The nose of our spraying quadcopter needs a lid over its flight electronics. It lives in sun, rain and spray drift, and comes off for repairs.

Coordinates are in mm from the ground under the craft's centre: x left, y aft, z up. The lid sits on a bay rim at z 600 that runs through (0, −488), (±119, −454) and (±197, −381). Thread-forming screws of 2.9 mm, with heads 5.5 mm across, enter the bay at (±106, −448) and (±172, −391). Two M4 threads face aft in the cross beam at x ±80, y about −258, z 618; the beam's back leans 8°. Its top climbs aft at the same angle and ends at z 624. At both sides the arms' hinge brackets run under the lid's edge from y −343 aft, and stand up to 8.5 mm above the plane of the beam's top.

Inside, the flight controller reaches z 650. Two antennas, 20 across, stand at (±166, −268) up to z 697 and must see the sky through the lid. The tank's front face is at y −226; filling splashes run down it and must not reach the electronics. Quantity: 2,000 a year.

Sun and rain point to ASA, which keeps its colour and toughness outdoors and lets the antennas' signals through. At 2,000 a year a mould pays, and one shell replaces a built-up hood.

The wall is 2.5 mm, but about 4 mm between the outer slopes and the feet of the screws' scallops. The ribs on the back wall swell with their draft from 1.3 mm to about 3 mm under the roof. Shallow sink marks may show at both. Sloping flat facets rise from the rim to about z 707, so the shell leaves its mould upward. Two stubs, 35 mm across at the top, clear the 20 mm antennas and end at z 711, leaving about 12 mm above them.

The back wall leans 1.5° for draft and stays about 25 mm clear of the tank. It continues as a skirt behind the cross beam, ending 14 mm below the beam's top, so splashes run down outside. Two ribs at each skirt screw stand against the beam, so tightening doesn't bend the wall. Those two 4.5 mm holes are drilled, as they face across the mould's opening.

Round scallops make room for the four rim screws and a driver.

CAD program (FreeCAD, mm):

```python
"""Front cover."""

from math import radians, tan

import FreeCAD as App
import Part
from FreeCAD import Vector

AFT = Vector(0, 1, 0)
SIDES = (1, -1)
WALL, DRAFT, FINE_DRAFT = 2.5, 1.5, 0.6
CLEARANCE = {3: 3.4, 4: 4.5, 5: 5.5, 6: 6.6}
HINGE_Y = 276
MID_Z = 538
STEP = 53
PITCH = 8
CROSS_BACK = 21
WEB_NOSE = -63
EAR_PAD = 37.7
NOSE_RIM = 600
NOSE_TIP, NOSE_CORNER, NOSE_SIDE = (0, -488, NOSE_RIM), (119, -454, NOSE_RIM), (197, -381, NOSE_RIM)
BROW, BROW_CORNER, BROW_SIDE = (0, -454, 667), (117, -425, 656), (192, -358, 637)
RIDGE, CROWN, FLANK = (0, -254, 707), (89, -258, 696), (198, -198, 657)
FRONT_COVER = [(NOSE_TIP, NOSE_CORNER, BROW), (NOSE_CORNER, NOSE_SIDE, BROW_CORNER), (BROW, BROW_CORNER, RIDGE), (BROW_CORNER, BROW_SIDE, CROWN),
               (BROW_SIDE, FLANK, CROWN), ((201, -381, NOSE_RIM), (201, -198, NOSE_RIM), FLANK), ((198, -198, 654), (199, -358, 631), (195, -198, 658))]
FRONT_COVER_BACK = [(0, -252), (89, -252), (176, -196), (260, -196)]
STUB_X, STUB_Y, STUB_TOP, STUB_D, STUB_BLEND = 166, -264, 711, 35, 4
NOSE_SCREWS = [(106, -448), (172, -391)]
BACK_GAP, BACK_RISE = 3, 130  # so high over its rim, a cover's leaning back wall lies this gap inside its plan
SKIRT_W, SKIRT_Z = 270, 16  # the front cover reaches down behind its cross beam
SKIRT_SCREW_X = 80
SKIRT_SCREW_DROP = 112
SKIRT_RIB_T = 1.3
SKIRT_RIB_PITCH = 6.6

NOSE = App.Placement(Vector(0, -HINGE_Y, MID_Z + STEP), App.Rotation(Vector(1, 0, 0), PITCH))
SKIRT = App.Placement(Vector(0, FRONT_COVER_BACK[0][1] - BACK_GAP, NOSE_RIM + BACK_RISE), App.Rotation(Vector(1, 0, 0), DRAFT))
NOSE_SEATS = [Vector(s * x, y, NOSE_RIM + WALL) for x, y in NOSE_SCREWS for s in SIDES]


def both_sides(half):
    """The corners of an outline that is alike left and right."""
    return [*half, *[(-c[0], *c[1:]) for c in reversed(half) if c[0]]]


def panel(width, length):
    """The corners of a rectangle about the origin."""
    x, y = width / 2, length / 2
    return [(-x, -y), (x, -y), (x, y), (-x, y)]


def grown(corners, amount):
    """The corners of a counterclockwise outline, moved outward with sharp corners."""
    points = [Vector(x, y, 0) for x, y in corners]
    moved = []
    for i, p in enumerate(points):
        before = (p - points[i - 1]).normalize()
        after = (points[(i + 1) % len(points)] - p).normalize()
        n1, n2 = Vector(before.y, -before.x, 0), Vector(after.y, -after.x, 0)
        q = p + (n1 + n2) * (amount / (1 + n1.dot(n2)))
        moved.append((q.x, q.y))
    return moved


def raised(corners, height, draft, place):
    """Extrudes an outline, backward if the height is negative; with draft it narrows on its way."""
    wires = []
    for outline, z in ((corners, 0), (grown(corners, -abs(height) * tan(radians(draft))), height)):
        points = [Vector(x, y, z) for x, y in outline]
        wires.append(Part.makePolygon(points + points[:1]))
    return Part.makeLoft(wires, True, True).transformed(place.toMatrix())


def beyond(point, out):
    """A large block on the outer side of a plane."""
    block = Part.makeBox(2000, 2000, 2000, Vector(-1000, -1000, 0))
    return block.transformed(App.Placement(point, App.Rotation(Vector(0, 0, 1), out)).toMatrix())


def faceted(facets, inset=0.0):
    """A convex body, alike left and right, whose faces lie `inset` inside the facets."""
    corners = [Vector(*c) for facet in facets for c in facet]
    middle = Vector(0, sum(c.y for c in corners) / len(corners), sum(c.z for c in corners) / len(corners))
    body = Part.makeBox(700, 700, 700, middle - Vector(350, 350, 350))
    for facet in facets:
        a, b, c = [Vector(*corner) for corner in facet]
        out = (b - a).cross(c - a).normalize()
        if out.dot(a - middle) < 0:
            out = out * -1
        a = a - out * inset
        for s in SIDES:
            body = body.cut(beyond(Vector(s * a.x, a.y, a.z), Vector(s * out.x, out.y, out.z)))
    return body


def screw_wells(seats, inset):
    """Scallops in a cover for its screws' heads."""
    r = 3.5 + inset
    return [Part.makeCone(r, r + 70 * tan(radians(1)), 70, p - Vector(0, 0, inset)) for p in seats]


def front_cover_body(inset):
    part = faceted(FRONT_COVER, inset)
    tank_room = grown(both_sides([*FRONT_COVER_BACK[1:], (260, 200)]), inset + BACK_GAP)
    part = part.cut(raised(tank_room, -150, DRAFT, App.Placement(Vector(0, 0, NOSE_RIM + BACK_RISE), App.Rotation())))
    part = part.common(Part.makeBox(600, FLANK[1] + 610, 910 - NOSE_RIM, Vector(-300, -600, NOSE_RIM - 10)))
    r, top = STUB_D / 2 - inset, STUB_TOP - inset
    for s in SIDES:
        stub = Part.makeCone(r + 4.5, r, 80, Vector(s * STUB_X, STUB_Y, top - 80))
        stub = stub.makeFillet(4 - inset, [e for e in stub.Edges if e.BoundBox.ZMin > top - 1])
        part = part.fuse(stub)
        # the edge where the stub comes out of the cover
        foot = [e for e in part.Edges
                if Vector(e.CenterOfMass.x - s * STUB_X, e.CenterOfMass.y - STUB_Y, 0).Length < 24
                and e.BoundBox.ZMax < top - 15]
        part = part.makeFillet(STUB_BLEND + inset, foot)
    for well in screw_wells(NOSE_SEATS, inset):
        part = part.cut(well)
    return part


def under_front_cover():
    """All that lies under the rim, which steps up over the hinge brackets."""
    over = [NOSE.multVec(Vector(0, y, EAR_PAD + 1)) for y in (WEB_NOSE - 4, 300)]
    profile = [(-700, 400), (-700, NOSE_RIM), (NOSE_SIDE[1] + 3, NOSE_RIM), *[(p.y, p.z) for p in over], (over[1].y, 400)]
    points = [Vector(-400, y, z) for y, z in profile]
    part = Part.Face(Part.makePolygon(points + points[:1])).extrude(Vector(800, 0, 0))
    place = NOSE * App.Placement(Vector(0, CROSS_BACK + 49, SKIRT_Z), App.Rotation())
    return part.cut(raised(panel(SKIRT_W, 100), EAR_PAD, -PITCH - 2, place))


def front_cover_moulding():
    part = front_cover_body(0).cut(front_cover_body(WALL))
    ribs = []
    for x, y in both_sides([(SKIRT_SCREW_X + s * SKIRT_RIB_PITCH / 2, FRONT_COVER_BACK[0][1]) for s in SIDES]):
        place = App.Placement(Vector(x, y, NOSE_RIM + 5), App.Rotation())
        ribs.append(raised(panel(SKIRT_RIB_T, 16), BACK_RISE, -FINE_DRAFT, place))
    ribs = Part.makeCompound(ribs).common(front_cover_body(WALL / 2))
    ribs = ribs.common(beyond(NOSE.multVec(Vector(0, CROSS_BACK, 0)), NOSE.Rotation.multVec(AFT)))
    part = part.fuse(ribs).removeSplitter()
    part = part.cut(under_front_cover())
    for p in NOSE_SEATS:
        part = part.cut(Part.makeCylinder(3.3 / 2, WALL, p - Vector(0, 0, WALL)))
    return part


blank = front_cover_moulding()
holes = [Part.makeCylinder(CLEARANCE[4] / 2, WALL + 2,
                           SKIRT.multVec(Vector(s * SKIRT_SCREW_X, 1, -SKIRT_SCREW_DROP)),
                           SKIRT.Rotation.multVec(AFT * -1)) for s in SIDES]

result = blank.cut(Part.makeCompound(holes))
Part.show(result)
```
